Please close a round opening in the top plate of a resist pump head. The connection board hangs directly under it, 20 mm below the plate, and drips of resist or solvent mustn't fall on it. The opening is threaded M20 x 1 right through the plate, which is 6 mm thick and stainless. The nearest screw heads leave a free circle of 73 mm around the opening's axis. The cover is fitted by hand, without a tool. It carries no load and needn't hold pressure. One goes on each head, so 300 a year.

Drips are the only thing to keep out, so a flanged screw plug without a seal is enough. It is turned from 304 bar, which withstands the solvents. Stainless threads can gall on each other, but this one is only tightened by hand.

The flange is 32 mm across and covers 6 mm of plate all round the opening. A drip would have to creep under it and then down the thread. Its 3 mm edge gives the fingers something to turn.

The threaded part is 6 mm long, as thick as the plate, so nothing stands out toward the board. Next to the flange, a relief of 18.5 mm diameter and 2 mm length lets the threading tool run out. Without it, the unfinished thread would hold the flange off the plate. The 0.6 mm chamfers help the thread to start and take the sharp edge off the rim.

The part in CadQuery (millimetres):

```python
"""Cover."""

import cadquery as cq

PLATE_T = 6
COVER_D = 32
COVER_T = 3
COVER_THREAD = 20
RELIEF = 2

cover = cq.Workplane("XY").circle(COVER_D / 2).extrude(COVER_T)
thread = cq.Workplane("XY").workplane(offset=-PLATE_T).circle(COVER_THREAD / 2).extrude(PLATE_T - RELIEF)  # M20 x 1
groove = cq.Workplane("XY").workplane(offset=-RELIEF).circle((COVER_THREAD - 1.5) / 2).extrude(RELIEF)

result = cover.union(groove).union(thread).faces(">Z or <Z").edges().chamfer(0.6)
```
